Inside the gear case of a robot's forearm, a 33-tooth pinion of module 2 and 20° drives a solid 25 mm shaft through this wheel. The centres are 98 mm apart. Along the shaft, taking the wheel's rear face as zero, a 3 mm shim and a ball bearing stand directly behind it, and a circlip on the shaft stops it at 18 mm. The shaft has a key 8 × 7 × 16 that stands 3 mm proud. Torque peaks at 45 N m in both directions, and a thrust of about 0.6 kN passes from shaft to shim through the wheel. It must not creep or rattle, since its play shows at the tool. Oil is present. One arm uses one wheel, so 1,000 are made yearly.

With 98 mm centres and 33 teeth on the pinion, the wheel has 65. It fills the 18 mm between shim and circlip, so it needs no hub.

The tooth load is light: 45 / 0.065 = 692 N, or 19 MPa over face width times module. I still choose 16MnCr5, hobbed and case-hardened, for wear in reversing duty, and grind the bore afterwards.

The fit matters more than the teeth. Only 8 mm of the short key's flank is straight, and alone it would bear 2 × 45,000 / (25 × 3 × 8) = 150 MPa. So the bore is 24.97 mm and the wheel is warmed and shrunk on. At about 120 MPa and friction of 0.12, over the 16.4 mm between the bore's chamfers, the nominal grip is some 230 N m, before the loss at the keyway. The shrink fit then carries the torque without play and takes the thrust, and the key is a safeguard.

The model, in FreeCAD:

```python
"""A6 gear."""

import math
import FreeCAD as App
import Part
from FreeCAD import Vector

LEAD = 0.8      # chamfer at the mouth of a seat
PRESS = 0.05    # on the shaft of a press fit


def polar(r, angle):
    return Vector(r * math.cos(math.radians(angle)), r * math.sin(math.radians(angle)), 0)


def evenly(count, first=0):
    return [first + 360 * k / count for k in range(count)]


BACKLASH = 0.15  # on each wheel


def flank(module, teeth, radius, backlash=BACKLASH):
    """Half the angle that a 20 degree involute tooth takes at radius."""
    pitch, pressure = module * teeth / 2, math.radians(20)
    involute = lambda a: math.tan(a) - a
    at = math.acos(min(1, pitch * math.cos(pressure) / radius))
    return math.degrees((math.pi * module / 2 - backlash) / (2 * pitch) + involute(pressure) - involute(at))


def toothed(module, teeth):
    """The outline of a spur gear; a tooth stands on +X."""
    pitch = module * teeth / 2
    root, tip = pitch - 1.25 * module, pitch + module
    side = [(r, flank(module, teeth, r)) for r in (root + (tip - root) * k / 4 for k in range(5))]
    low, high, edges = side[0][1], side[-1][1], []
    for at in evenly(teeth):
        rising, falling = Part.BSplineCurve(), Part.BSplineCurve()
        rising.interpolate([polar(r, at - a) for r, a in side])
        falling.interpolate([polar(r, at + a) for r, a in reversed(side)])
        edges += [
            rising.toShape(),
            Part.Arc(polar(tip, at - high), polar(tip, at), polar(tip, at + high)).toShape(),
            falling.toShape(),
            Part.LineSegment(polar(root, at + low), polar(root, at + 360 / teeth - low)).toShape(),
        ]
    return Part.Face(Part.Wire(edges))


WRIST_MODULE, WRIST_TEETH, WRIST_GEAR_WIDE = 2, 65, 18
CORE_D = 25

# A parallel key to DIN 6885 A, on the +X side of a shaft along Z
KEY_WIDTH, KEY_HEIGHT, KEY_SUNK = 8, 7, 4
key_top = CORE_D / 2 - KEY_SUNK + KEY_HEIGHT + 0.3

bore = CORE_D - min(PRESS, round(0.0012 * CORE_D, 2))  # a small bore bears less

gear = toothed(WRIST_MODULE, WRIST_TEETH).extrude(Vector(0, 0, WRIST_GEAR_WIDE))
gear = gear.cut(Part.makeCylinder(bore / 2, WRIST_GEAR_WIDE))
mouths = [e for e in gear.Edges if isinstance(e.Curve, Part.Circle) and abs(e.Curve.Radius - bore / 2) < 0.001]
gear = gear.makeChamfer(LEAD, mouths)
keyway = Part.makeBox(key_top, KEY_WIDTH, WRIST_GEAR_WIDE, Vector(0, -KEY_WIDTH / 2, 0))

result = gear.cut(keyway)
Part.show(result)
```
